The yoke joins the piston of a rodless cylinder to its table, through a slot. Datum: the barrel's base and the yoke's middle, with y along the stroke.

- Slot: 6.5 mm wide, z 37.6 to 41. Below it a tapered seat for the seal belt widens from 8 mm to 14 mm, where it meets the bore at z 34.6. The roof falls 14° beyond x ±13.
- Bore: rhombus 62 x 26.8 mm, axis at z 22.
- Two piston ends enter along y with 30 mm spigots, 37.6 mm wide, whose outline is the bore's, 3.6 mm smaller all round. Their shoulders push on your end faces, at y ±33. A seal belt runs through in a channel along their tops.
- Spring pins 4 x 45 mm keep them in, at y ±28, z 19.3, and must be removable.
- The table seats at z 45.5, with M6 screws at (±29, ±26.5). Its pocket will be cut to suit you.
- Belt guides snap into your top, 14.5 mm from the middle.

Thrust is 1,005 N, with 1.6 kN passing to the table at a stop; roll is 4.8 N m. Make 3,000 a year.

A closed hoop, a thin neck and broad wings in one piece would waste most of a solid block, so I cast it in stainless 304 and machine only the faces that fit, the nicks and the holes.

The neck is 5 mm thick, leaving 0.75 mm a side in the slot. Over its 66 mm length, 4.8 N m of roll bends it to 17 MPa.

The hoop runs 1 mm inside the bore with a 2.4 mm wall, and is broached for the spigots. A thicker collar, 10 mm long, at each end gives the piston's shoulder its face and grips the pin for 3.5 mm a side. A step stops the pin, and a 3.2 mm hole through it admits a punch.

From above, the wings are four ears round a 40 mm waist. The ears' inner faces, at y ±19, are milled and push the table directly, so the screws carry no thrust. Nicks 0.8 mm deep take the guides' barbs.

The model, in FreeCAD:

```python
"""Yoke. The hoop is broached for the piston ends. The ears are milled to fit the table's pocket, and pass it the thrust."""

import FreeCAD as App
import Part
from FreeCAD import Vector
from math import cos, radians, sin, tan

SLOPE = 14                            # of the roof and of the bore's flanks
EDGE = 0.4                            # broken edges and lead-ins
BORE_Z, BORE_W, BORE_END_R, BORE_CROWN_R = 22, 62, 8.5, 32
BORE_END_X = BORE_W / 2 - BORE_END_R
BORE_HALF_H = (BORE_END_R - BORE_CROWN_R) / cos(radians(SLOPE)) + BORE_END_X * tan(radians(SLOPE)) + BORE_CROWN_R
BORE_TOP = BORE_Z + BORE_HALF_H
BARREL_H = 41
RIDGE_X = 13
SHOULDER_X = 37
SHOULDER_Z = 35
SEAT_X = 7
SEAT_TOP_Z = 37.6
M6 = (6, 1, 5)
MOUTH = 0.3
YOKE_SCREW_X = 29
YOKE_SCREW_Y = 26.5
YOKE_L, NECK_W, WING_X, WING_Z, WING_GAP = 66, 5, 35, 45.5, 1.2
WAIST_X, WAIST_Y, EAR_R = 20, 19, 4
PIN_D, PIN_L, PIN_Y, PIN_Z, KNOCK_OUT_D = 4, 45, 28, 19.3, 3.2
HOOP_INSET, HOOP_WALL, HOOP_X, HOOP_R = 1, 2.4, 21.4, 3.9
COLLAR_X, COLLAR_L, COLLAR_R = 24.3, 10, 2
NICK_Y = 13
NICK_W = 3
NICK_DEPTH = 0.8


def mirrored(half):
    """A whole outline from its right half, which runs upward."""
    return list(half) + [(-x, z) for x, z in reversed(half) if x]


def roof_z(x):
    """Height of the barrel's roof at x."""
    share = min(max((abs(x) - RIDGE_X) / (SHOULDER_X - RIDGE_X), 0), 1)
    return BARREL_H - share * (BARREL_H - SHOULDER_Z)


def polygon(points):
    return Part.Face(Part.makePolygon(points + points[:1]))


def tapped_hole(thread, length, depth, point=140, mouth=MOUTH):
    """The room of a tapped hole that runs down from z = 0: countersink, thread, tap drill and its point."""
    major, core = thread[0] / 2, thread[2] / 2
    tip = depth + core * tan(radians(90 - point / 2))
    outline = [(0, 0), (0, -tip), (core, -depth), (core, -length), (major, -length), (major, -mouth), (major + mouth, 0)]
    return polygon([Vector(x, 0, z) for x, z in outline]).revolve(Vector(0, 0, 0), Vector(0, 0, 1), 360)


def corners(x, y):
    return [(-x, -y), (x, -y), (x, y), (-x, y)]


def hoop_section(inset, y, half=HOOP_X, radius=HOOP_R):
    """The bore's outline at y, moved inward by inset, with flat sides, which the spring pins cross."""
    s, c = sin(radians(SLOPE)), cos(radians(SLOPE))
    half, radius = half + HOOP_INSET - inset, radius + HOOP_INSET - inset
    crown_r, crown_z = BORE_CROWN_R - inset, BORE_HALF_H - BORE_CROWN_R
    # centre of the rounding between the flat side and the flank
    corner_x = half - radius
    corner_z = (crown_r - radius + crown_z * c - corner_x * s) / c
    middle = radians((90 - SLOPE) / 2)
    a = (crown_r * s, crown_z + crown_r * c)
    b = (corner_x + radius * s, corner_z + radius * c)
    m = (corner_x + radius * cos(middle), corner_z + radius * sin(middle))
    curves = []
    for k in (1, -1):
        def at(x, z):
            return Vector(k * x, y, BORE_Z + k * z)

        curves += [
            Part.LineSegment(at(half, -corner_z), at(half, corner_z)),
            Part.Arc(at(half, corner_z), at(*m), at(*b)),
            Part.LineSegment(at(*b), at(*a)),
            Part.Arc(at(*a), at(0, BORE_HALF_H - inset), at(-a[0], a[1])),
            Part.LineSegment(at(-a[0], a[1]), at(-b[0], b[1])),
            Part.Arc(at(-b[0], b[1]), at(-m[0], m[1]), at(-half, corner_z)),
        ]
    return Part.Wire([curve.toShape() for curve in curves])


def wing_plan():
    """The wings from above: four ears and a waist, as a tall block."""
    x, y = WING_X, YOKE_L / 2
    outline = mirrored([(x, -y), (x, -WAIST_Y), (WAIST_X, -WAIST_Y), (WAIST_X, WAIST_Y), (x, WAIST_Y), (x, y)])
    plan = polygon([Vector(px, py, 0) for px, py in outline]).extrude(Vector(0, 0, 2 * WING_Z))
    return plan.makeFillet(EAR_R, [e for e in plan.Edges if e.BoundBox.ZLength > 1])


def yoke_fork():
    """The neck and the wings, over the whole length."""
    neck = NECK_W / 2
    outline = mirrored([(SEAT_X - 0.5, BORE_TOP - 2), (neck, SEAT_TOP_Z - 0.5), (neck, BARREL_H + WING_GAP - 0.5),
                        (neck + 1, BARREL_H + WING_GAP - 0.2), (RIDGE_X, BARREL_H + WING_GAP - 0.2),
                        (WING_X, roof_z(WING_X) + WING_GAP), (WING_X, WING_Z)])
    fork = polygon([Vector(x, -YOKE_L / 2, z) for x, z in outline]).extrude(Vector(0, YOKE_L, 0))
    return fork.makeFillet(0.8, [e for e in fork.Edges
                                 if abs(abs(e.CenterOfMass.x) - neck) < 0.01 and abs(e.CenterOfMass.y) < 0.01])


def yoke_casting():
    """A hoop round the piston ends, a neck through the slot and wings under the table. A collar at each end takes the pin
    and the piston's shoulder."""
    end, inside = YOKE_L / 2, HOOP_INSET + HOOP_WALL
    casting = Part.Face(hoop_section(HOOP_INSET, -end)).extrude(Vector(0, YOKE_L, 0))
    for y in (-end, end - COLLAR_L):
        collar = Part.Face(hoop_section(HOOP_INSET, y, COLLAR_X, COLLAR_R)).extrude(Vector(0, COLLAR_L, 0))
        casting = casting.fuse(collar).removeSplitter()
    casting = casting.fuse(yoke_fork().common(wing_plan())).removeSplitter()
    casting = casting.cut(Part.Face(hoop_section(inside, -end)).extrude(Vector(0, YOKE_L, 0)))
    for side in (-1, 1):
        lead_in = Part.makeLoft([hoop_section(inside - EDGE + depth, side * (end - depth)) for depth in (0, EDGE)], True, True)
        casting = casting.cut(lead_in)
    return casting.removeSplitter()


yoke = yoke_casting()
yoke = yoke.makeChamfer(EDGE, [e for e in yoke.Edges if e.CenterOfMass.z > WING_Z - 0.01])
for x, y in corners(YOKE_SCREW_X, YOKE_SCREW_Y):
    hole = tapped_hole(M6, WING_Z - SHOULDER_Z, WING_Z - SHOULDER_Z + 1)
    yoke = yoke.cut(hole.translated(Vector(x, y, WING_Z)))
# nicks for the belt guides' barbs
for y in (-NICK_Y, NICK_Y):
    yoke = yoke.cut(Part.makeBox(2 * WING_X, NICK_W, 2 * NICK_DEPTH, Vector(-WING_X, y - NICK_W / 2, WING_Z - NICK_DEPTH)))
# a step in each hole stops the spring pin; a 3 mm punch reaches through it to drive the pin out when a wear ring is renewed
for y in (-PIN_Y, PIN_Y):
    start, inward = Vector(COLLAR_X, y, PIN_Z), Vector(-1, 0, 0)
    yoke = yoke.cut(Part.makeCylinder(PIN_D / 2, COLLAR_X + PIN_L / 2, start, inward))
    yoke = yoke.cut(Part.makeCylinder(KNOCK_OUT_D / 2, 2 * COLLAR_X, start, inward))
    yoke = yoke.cut(Part.makeCone(PIN_D / 2 + MOUTH, PIN_D / 2, MOUTH, start, inward))

result = yoke.removeSplitter()
Part.show(result)
```
